A pipette's handle has an opening in its front, through which the user reads the volume and service reaches the calibration screw. We need the plate that closes it. It must come off with a small blade and go back on.

Lengths are from the opening's lower end, heights from the handle's axis.

- Opening: 52.2 x 14.6 mm with 6.6 mm corners. The handle's face is at about 12 mm in the middle and curves down to 10.2 mm at the opening's long sides.
- A ledge along each side has its top at 10.3 mm and thins from 1.7 mm at 14 mm to 1.4 mm at 40 mm. The ledges are 10.4 mm apart, with 0.6 mm of free space behind their lower edges.
- Three number drums lie between 32 and 47 mm.
- A clear PMP pane, 19 x 7.4 x 0.8 mm with round ends, goes over them.
- Parts inside fill a radius of 8 mm about the axis, and 9.5 mm from 24 to 31.8 mm and above 48 mm.

Expect steam at 121 °C and wiping with ethanol. Yearly need: 4,000.

The plate has to hold a pane, sit in the handle's face and still come off for calibration. It is moulded in PMP, which bears 121 °C and welds to the pane because both are the same plastic.

Its top is an arc of 20 mm radius, 1.9 mm above the ledges in the middle. The handle curves away faster, so the plate stands 0.2 mm proud in the middle and 0.6 mm along its sides, where its top edges need a 0.3 mm radius for the hand; the model still has them sharp. A 17 x 5.4 mm slot shows all three drums. A recess 0.8 mm deep underneath takes the pane flush and gives it a rim 1.05 mm wide to weld to.

Four rails hang below, two a side, clear of the two places where the mechanism bulges to 9.5 mm. Each is a strip 0.7 mm thick, free over 12.8 mm between two posts, with a barb in the middle. To pass the ledge the barb bends the strip 0.35 mm, a strain of 12 x 0.35 x 0.7 / 12.8² = 1.8%. A short cantilever in the same height would bend far more sharply.

Each barb's top slopes at 45°, from the strip to a tip 0.4 mm lower, so that lifting the plate bends the strips aside by the same 0.35 mm. With square tops the plate would go on but not come off: they would hook 0.35 mm under the ledges, and a blade would tear them.

A half-round notch in the lower end takes the blade. Slides in the mould form the rails' slots and barbs.

The part in CadQuery (millimetres):

```python
"""Window plate. X runs up the handle, with the opening's lower end at 125.9; Z is the height from the handle's axis."""

import math
import cadquery as cq

DRAFT = 0.6
SLOPE = math.tan(math.radians(DRAFT))
PLATE_X, PLATE_END, PLATE_W, LEDGE_Z, PLATE_Z, PLATE_R = 126, 178, 14.4, 10.3, 12.2, 20
WINDOW_X, WINDOW_L, WINDOW_W, PANE_T = 166, 17, 5.4, 0.8
CATCH_X, CATCH_W, CATCH_Z, CATCH_L = (140, 165.7), 10.4, 8.6, 15.4


def across(x, z=0):
    """The plane square to the pipette's axis at x; its own x and y are Y and Z."""
    return cq.Workplane("YZ", origin=(x, 0, z))


def window_plan(grow):
    return cq.Workplane("XY", origin=(WINDOW_X, 0, LEDGE_Z)).slot2D(
        WINDOW_L + 2 * grow, WINDOW_W + 2 * grow
    )


def catch_z(x):
    return CATCH_Z + SLOPE * (x - CATCH_X[0])


plate = (
    cq.Workplane("XY", origin=((PLATE_X + PLATE_END) / 2, 0, LEDGE_Z))
    .box(PLATE_END - PLATE_X, PLATE_W, 3, centered=(True, True, False))
    .edges("|Z")
    .fillet(6.5)
    .intersect(across(WINDOW_X, PLATE_Z - PLATE_R).circle(PLATE_R).extrude(50, both=True))
    .cut(window_plan(0).extrude(3))
    .cut(window_plan(1.05).extrude(PANE_T))
)

# notch to prise it out
plate = plate.cut(
    cq.Workplane("XY", origin=(PLATE_X, 0, PLATE_Z)).circle(1.5).extrude(3, both=True)
)

for x in CATCH_X:  # each barb, sloped above and below, sits in the middle of a rail that springs aside
    y, catch = CATCH_W / 2 - 0.05, catch_z(x) - 0.12
    rail = cq.Workplane("XY", origin=(x, y - 0.7, catch - 1.1)).box(
        CATCH_L, 0.7, LEDGE_Z - catch + 1.1, centered=(True, False, False)
    )
    gap = cq.Workplane("XY", origin=(x, y - 0.7, LEDGE_Z - 1)).box(
        CATCH_L - 2.6, 0.7, 1, centered=(True, False, False)
    )
    barb = (
        across(x - 1.5)
        .polyline([(y, catch - 1.1), (y + 0.4, catch - 0.4), (y, catch)])
        .close()
        .extrude(3)
    )
    spring = rail.cut(gap).union(barb)
    plate = plate.union(spring).union(spring.mirror("XZ"))

result = plate
```
